In the turning head of an inspection robot, two 25 x 47 x 12 ball bearings sit in one 47 mm sleeve with 9 mm between them, and this piece keeps their outer rings apart. A separate spacer of 31 mm outside diameter and the same length stands still within it between the inner rings, and a lock nut clamps that inner stack. The head weighs about 19 kg and turns at 30° a second in a greased, sealed space; 60 pieces are needed a year.

Length matters most here. If this ring and the inner spacer differ, clamping the inner stack loads the balls sideways or leaves the outer rings loose. It is therefore turned from C45 bar 0.2 mm too long, then ground to 9 mm on a magnetic chuck, side by side with its inner spacer: first one end of both, then the other. That makes the two equally long and their ends parallel, which facing each in a second set-up would not ensure. Both are then demagnetised, or they would hold steel dust beside the balls.

The outside is 46.8 mm, so it slides into the 47 mm sleeve by hand and takes no part in centring. The 40 mm bore leaves a wall of 3.4 mm. That wall touches only the outer rings and stays 4.5 mm clear of the spacer inside it.

Chamfers of 0.3 mm, turned at 0.4 mm because grinding takes 0.1 mm off each end, keep burrs off the bearing faces and leave 2.8 mm of flat contact. The head's 190 N or so is negligible on that area.

The model, in FreeCAD:

```python
"""Pan outer spacer."""

import FreeCAD as App
import Part
from FreeCAD import Vector

PAN_BEARING = (25, 47, 12)
PAN_BEARING_Z = (785, 806)

PAN_SPACER_H = PAN_BEARING_Z[1] - PAN_BEARING_Z[0] - PAN_BEARING[2]

spacer = Part.makeCylinder((PAN_BEARING[1] - 0.2) / 2, PAN_SPACER_H)
spacer = spacer.cut(Part.makeCylinder(40 / 2, PAN_SPACER_H + 2, Vector(0, 0, -1)))
spacer = spacer.makeChamfer(0.3, [e for e in spacer.Edges if isinstance(e.Curve, Part.Circle)])

result = spacer
Part.show(result)
```
